- Two flat camera cables must pass through the cover of a sealed electronics box without letting water in.
- Cover: flat, 3.5 mm thick, with a round hole of 16 mm. Rain can reach its upper side.
- Cables: each 8 mm wide and 0.3 mm thick, lying parallel, 2 mm to either side of the hole's centre. Their ends are bare contacts without plugs.
- The seal is fitted from above, by hand. The cables stay still in use, but the cover is sometimes lifted for service.
- Outdoor temperatures, IP56.
- Yearly need: 60,000.

Since the cables have no plugs, they can be pushed through closed slits, and the seal needn't be split. I make it a silicone plug with two slits, 8 × 0.3 mm, right through its 8 mm length.

The sealing force comes from the hole. The plug's body is 17.8 mm across and the hole 16, so it is squeezed by a tenth, and this also presses the slits shut on the cables. Between the slits stand 3.7 mm of silicone. The lower end tapers to 15.2 mm, so it starts into the hole by hand. A flange 20.4 mm across and 3 mm thick stops it on the cover. The press mould parts at the flange, so no flash lies on the body that seals in the hole.

CAD program (CadQuery, mm):

```python
"""Front seal. The flat cables have bare ends, which are pushed through its slits."""

import cadquery as cq

FLAT_PORT, FLAT_LEADS = ((0, -285), 16), {"front camera": -2, "panoramic camera": 2}
FLAT_LEAD = 8  # the width of a camera's flat cable

hole = FLAT_PORT[1]
ways = (
    cq.Workplane("XY", origin=(0, 0, -6))
    .pushPoints([(0, y) for y in FLAT_LEADS.values()])
    .rect(FLAT_LEAD, 0.3)
    .extrude(10)
)

r = hole / 2
seal = (
    cq.Workplane("XZ")
    .polyline([(0, -5), (r - 0.4, -5), (1.11 * r, -3.6), (1.11 * r, 0), (r + 2.2, 0), (r + 2, 3), (0, 3)])
    .close()
    .revolve(360, (0, 0, 0), (0, 1, 0))
    .cut(ways)
)

result = seal
```
